After sealing, a bag's seam is still soft. It then runs between two cooling blocks, one above and one below, which press on it through PTFE bands 15 mm wide. Design the block; the same part serves above and below.

The seam is 12 mm wide, arrives at up to 250 °C and moves at up to 200 mm/s. Take the middle of the pressing face as datum. Two M4 pins hold the block, 29 mm to either side along the seam. They seat 24 mm from the pressing face, and their threads reach 5 mm into the block. Springs press the upper block down with about 10 N.

Along the seam there is room for 49.5 mm toward the pinch roller and 60 mm toward the drive wheel. A fan blows across the seam's direction, through openings in the plate behind. The air is damp, and the bands mustn't catch on the block. Two a machine make 1600 a year.

The seam has less than half a second to give its heat to the block. The block spreads it from a narrow strip and passes it on to the moving air all the while, so it is copper, milled from bar.

It is 94 mm long, which leaves 2.5 mm to the pinch roller. Less a 1 mm chamfer at each end, which leads the band in, 92 mm press on the seam. At 200 mm/s that is 0.46 s of contact. The block is 20 mm wide, but only a land 12 mm wide, standing 1.5 mm proud, touches the band. The pressure therefore stays on the seam.

Six 10 mm holes run straight through in the fan's direction. They offer the air 6 x π x 10 x 20 = 3770 mm² of wall, and begin only 6 mm from the pressing face, so the heat's way is short.

The holes are 14.5 mm apart. This puts each pin's thread, 7 mm deep, over the web between two of them, clear of the air passage.

CAD program (OpenSCAD, mm):

```openscad
// Cooling block.

$fn = 96;

SIDES = [-1, 1];  // left, right
COOL_L = 94;
BLOCK_W = 20;
BLOCK_H = 24;
LAND_W = 12;
BLOCK_PIN_X = 29;
LAND_H = 1.5;
LEAD = 1;
eps = 0.01;


// The land faces down; both ends lead the band in.
module sealing_block(length) {
    half = BLOCK_W / 2;
    land = LAND_W / 2;
    end = length / 2;

    difference() {
        intersection() {
            // Section across the block, in y and z
            rotate([90, 0, 90])
                linear_extrude(length + 2 * eps, center = true)
                    polygon([
                        [-land, 0], [land, 0], [land, LAND_H], [half, LAND_H],
                        [half, BLOCK_H], [-half, BLOCK_H], [-half, LAND_H], [-land, LAND_H]
                    ]);

            // Length with chamfered lower ends, in x and z
            rotate([90, 0, 0])
                linear_extrude(BLOCK_W + 2 * eps, center = true)
                    polygon([
                        [-end + LEAD + eps, -eps], [end - LEAD - eps, -eps], [end, LEAD],
                        [end, BLOCK_H + eps], [-end, BLOCK_H + eps], [-end, LEAD]
                    ]);
        }

        for (s = SIDES)
            translate([s * BLOCK_PIN_X, 0, BLOCK_H - 7])
                cylinder(d = 4, h = 7 + eps);
    }
}


difference() {
    sealing_block(COOL_L);

    for (k = [0:5])
        translate([(k - 2.5) * BLOCK_PIN_X / 2, 0, 11])
            rotate([90, 0, 0])
                cylinder(d = 10, h = BLOCK_W + 2 * eps, center = true);
}
```
